A steel mast carries a supply cable's swivel about 4 m above the rear deck of a forge vehicle. It must come off for transport. This part joins the mast to the deck.

Requirements, from the mast's axis:
- Mast: round steel tube, 160 mm outside, 10 mm wall, standing upright.
- Deck: 30 mm mild steel plate with four M20 threads at the corners of a 200 mm square.
- Bolts: M20 × 45, put in from above.
- Load: 4 kN m of bending in any direction, from a 600 N cable pull and from braking with the swivel on top.
- Shaking from driving and from press strokes.
- Quantity: six a year.

A flat square flange, welded under the tube, is enough for 4 kN m. The worst direction is along a diagonal, where one corner bolt takes most of the pull: 4 kN m / 0.283 m = 14 kN. The bolt stands 61 mm outside the tube. Over a strip about 120 mm wide and 20 mm thick, that bends the plate to roughly 106 MPa, well inside S355.

The 20 mm thickness also leaves 25 mm of each bolt in the 30 mm deck, more than its diameter.

The plate is 250 mm square with 20 mm corners, which puts 25 mm of metal between each bolt's axis and the edges. The bolt holes are 22 mm. There is a 50 mm hole in the middle. Everything is a plain outline, so one laser cut makes the part without further machining.

The part in OpenSCAD (millimetres):

```openscad
// Mast foot.

$fn = 96;

CLEAR_20 = 22;  // ISO 273
GROMMET_D = 50;
MAST_FOOT = 250;
MAST_SPAN = 200;
MAST_FLANGE_T = 20;
CORNER_R = 20;
SIDES = [-1, 1];

eps = 0.01;

function corners_of(length, width, centre = [0, 0]) =
    [for (i = SIDES, j = SIDES) [centre[0] + i * length / 2, centre[1] + j * width / 2]];

module rounded_square(size, r) {
    offset(r = r)
        square(size - 2 * r, center = true);
}

module holes(centres, diameter) {
    for (c = centres)
        translate([c[0], c[1], -eps])
            cylinder(h = MAST_FLANGE_T + 2 * eps, d = diameter);
}

CENTRE = [[0, 0]];

module plate() {
    difference() {
        linear_extrude(height = MAST_FLANGE_T)
            rounded_square(MAST_FOOT, CORNER_R);
        holes(corners_of(MAST_SPAN, MAST_SPAN), CLEAR_20);
        holes(CENTRE, GROMMET_D);
    }
}

plate();
```
